Lower leg of an exoskeleton, one design for both sides. Datum: ankle axis; x rearward, y up.

The bar slides in a tube with a 56 x 16 mm bore. At the shortest setting the tube, 60 wide outside, is whole down to y 88; from there 8 mm radii lead into its two tongues, 44 wide from y 80 down and 20 over their outer faces, which reach down to y 47, and another part fills the bore from y 260. The tube rises 100 mm from there. Two M6 studs cross it at x 0, y 58 and 80, rising with it; each clamps through a 12 mm sleeve.

The foot's hub, 15.4 mm wide, swings on a 12 mm pin from 10 degrees toe-down, where it meets a flat at y 17, to 15 toe-up. An M8 x 30 stop screw at x -33 is set by key from above and locked by an M5 screw from the outer side. At x 33 a 12 mm spring runs from y -1.5 to 60. Ankle load: 125 N m. Yearly: 120.

Bar, stop block and fork in one piece leave no joint to work loose under 125 N m, so I mill it from 7075 and hard anodise it for sliding.

The bar is 55.7 x 15.7 mm, 0.3 mm under the bore, and ends at y 252, 8 mm short of its neighbour. Its slot lets the studs travel 100 mm. Flutes 6.8 mm deep on both faces save weight; ribs beside the slot take the clamping sleeves. The fluted section sees 125,000 / 4,300 = 29 MPa.

A 13 mm spring pocket would leave only 1.35 mm of wall in 15.7 mm. Ears 23.7 mm thick, standing 2.5 mm clear of the tongues, raise that to 5.3 mm and also surround the stop screw. A window in the front ear opens onto the key's way.

Two 4 mm cheeks hold the pin, with 0.3 mm of play at the hub. The lock screw's hole goes right through, so the bar fits either leg.

The part in build123d (millimetres):

```python
"""Shank bar. Slides in the tube and ends in the ankle block and its fork; x runs to the rear and y up from the ankle axis."""

from math import atan2, degrees, hypot
from build123d import *

SHANK = 480
SHANK_RANGE = (400, 500)
CLEAR = {2.5: 2.9, 3: 3.4, 4: 4.5, 5: 5.5, 6: 6.6}
SLEEVE_W = 60
SLEEVE_H = 20
SLEEVE_WALL = 2
TONGUE_X = 320
TONGUE_W = 44
TUBE_PLAY, TUBE_RELIEF = 0.3, 1.5  # what goes into a tube is milled to the measured bore of its lot, and clears the bore's round corners
SHANK_BAR_W, SHANK_BAR_T = SLEEVE_W - 2 * SLEEVE_WALL - TUBE_PLAY, SLEEVE_H - 2 * SLEEVE_WALL - TUBE_PLAY
SHANK_LEVERS, SHANK_BAR_TOP = (320, 342), SHANK - 228
FLUTE_X, FLUTE_W, FLUTE_DEPTH, FLUTE_FOOT = 15, 15, 6.8, 57
BLOCK_W, BLOCK_LOW, BLOCK_TOP, CHEEK_T, CHEEK_TOP, CHEEK_KNEE, CHEEK_NOSE = 84, 17, 74, 4, 44, 14, (12, -18)
FORK_T, EAR_X, EAR_TOP, EAR_WINDOW = SHANK_BAR_T + 2 * CHEEK_T, TONGUE_W / 2 + 2.5, 71, (55, 62)
STOP_LOCK_Z = 27
STOP_THREAD = 24
ANKLE_PIN_D = 12
ANKLE_LEVER = 33
SPRING_D = 12
SPRING_POCKET = 43
UP = (Align.CENTER, Align.CENTER, Align.MIN)
AXIS = [(0, 0)]
CUT = Mode.SUBTRACT


def toward(a, b, distance):
    """The point that lies distance from a on the way to b."""
    share = distance / hypot(b[0] - a[0], b[1] - a[1])
    return a[0] + (b[0] - a[0]) * share, a[1] + (b[1] - a[1]) * share


def level(z):
    return Plane.XY.offset(z)


def rect(x0, x1, y0, y1, r=0, mode=Mode.ADD):
    with Locations(((x0 + x1) / 2, (y0 + y1) / 2)):
        if r:
            RectangleRounded(abs(x1 - x0), abs(y1 - y0), r, mode=mode)
        else:
            Rectangle(abs(x1 - x0), abs(y1 - y0), mode=mode)


def outline(points, mode=Mode.ADD):
    clockwise = sum(a[0] * b[1] - b[0] * a[1] for a, b in zip(points, points[1:] + points[:1])) < 0
    Polygon(*(points[::-1] if clockwise else points), align=None, mode=mode)


def slot(a, b, width, mode=Mode.ADD):
    with Locations(((a[0] + b[0]) / 2, (a[1] + b[1]) / 2)):
        SlotCenterToCenter(hypot(b[0] - a[0], b[1] - a[1]), width, rotation=degrees(atan2(b[1] - a[1], b[0] - a[0])), mode=mode)


def stud_slot(a, b, mode=Mode.ADD):
    """A slot whose ends stop an M6 stud at a and at b."""
    short = (CLEAR[6] - 6) / 2
    slot(toward(a, b, short), toward(b, a, short), CLEAR[6], mode)


def block(x0, x1, y0, y1, z0, z1, mode=Mode.ADD):
    with Locations(((x0 + x1) / 2, (y0 + y1) / 2, (z0 + z1) / 2)):
        Box(abs(x1 - x0), abs(y1 - y0), abs(z1 - z0), mode=mode)


def bosses(points, d, z0, z1, mode=Mode.ADD):
    with Locations(*[(x, y, min(z0, z1)) for x, y in points]):
        Cylinder(d / 2, abs(z1 - z0), align=UP, mode=mode)


def holes(points, d, z0, z1):
    bosses(points, d, z0, z1, CUT)


def corners(sketch, inside):
    """The sharp inside or outside corners of a sketch."""
    found = []
    for face in sketch.faces():
        ends = [(e @ t, (e % t) * (1 - 2 * t)) for e in face.edges() for t in (0, 1)]
        for vertex in face.vertices():
            between = sum((way for at, way in ends if (at - Vector(vertex)).length < 0.001), Vector())
            if between.length > 0.1 and face.is_inside(Vector(vertex) + between.normalized() * 0.05) != inside:
                found.append(vertex)
    return found


def relieve_edges(a, b, faces):
    """Rebates the four long edges of a bar from a to b on its middle line."""
    side = (Vector(b) - Vector(a)).normalized().cross(Vector(0, 0, 1)) * (SHANK_BAR_W / 2 + 7 - TUBE_RELIEF)
    with BuildSketch(level(faces[0]), level(faces[1] - TUBE_RELIEF)) as rebates:
        for way in (-1, 1):
            slot(*[(x + way * side.X, y + way * side.Y) for x, y in (a, b)], 14)
    extrude(rebates.sketch, TUBE_RELIEF, mode=CUT)


half, wide, stop = SHANK_BAR_T / 2, BLOCK_W / 2, -ANKLE_LEVER
side = [CHEEK_NOSE, (wide, CHEEK_KNEE), (wide, EAR_TOP), (EAR_X, EAR_TOP), (EAR_X, CHEEK_TOP)]
with BuildPart() as bar:
    with BuildSketch() as fork:
        outline(side + [(-x, y) for x, y in side[::-1]])
        fillet([v for v in corners(fork, inside=False) if v.Y < CHEEK_TOP], 18)
        fillet(corners(fork, inside=True), 6.5)
        fillet(corners(fork, inside=False), 3)
    extrude(amount=FORK_T / 2, both=True)
    block(-wide, wide, CHEEK_NOSE[1], BLOCK_LOW, -half, half, CUT)
    with BuildSketch() as plate:
        rect(-SHANK_BAR_W / 2, SHANK_BAR_W / 2, CHEEK_TOP, SHANK_BAR_TOP)
        rect(-wide, wide, CHEEK_TOP, BLOCK_TOP)
        fillet(corners(plate, inside=True), 4.5)
        fillet([v for v in corners(plate, inside=False) if v.Y > CHEEK_TOP + 1], 3)
        stud_slot((0, SHANK_RANGE[0] - SHANK_LEVERS[1]), (0, SHANK_RANGE[1] - SHANK_LEVERS[0]), CUT)
    extrude(amount=half, both=True)
    with BuildSketch(level(half - FLUTE_DEPTH), level(-half)):  # flutes beside the slot
        for x in (-FLUTE_X, FLUTE_X):
            slot((x, FLUTE_FOOT), (x, SHANK_BAR_TOP - 14), FLUTE_W)
    extrude(amount=FLUTE_DEPTH, mode=CUT)
    relieve_edges((0, SHANK_RANGE[0] - TONGUE_X - 1), (0, SHANK_BAR_TOP), (-half, half))
    with BuildSketch():  # window in the front ear, on the way of the stop screw's key
        slot(*[(stop, y) for y in EAR_WINDOW], 9)
    extrude(amount=FORK_T, both=True, mode=CUT)
    holes(AXIS, ANKLE_PIN_D, -FORK_T, FORK_T)
    holes([(stop, STOP_LOCK_Z)], 5, -FORK_T, FORK_T)  # takes the lock screw from either side
    with Locations(Plane.XZ):
        holes([(ANKLE_LEVER, 0)], SPRING_D + 1, -BLOCK_LOW, -BLOCK_LOW - SPRING_POCKET)
        holes([(stop, 0)], 8, -BLOCK_LOW, -BLOCK_LOW - STOP_THREAD)  # dorsiflexion stop screw
        holes([(stop, 0)], 6.8, -BLOCK_LOW, -BLOCK_TOP - 2)  # its key goes in from above

result = bar.part
```
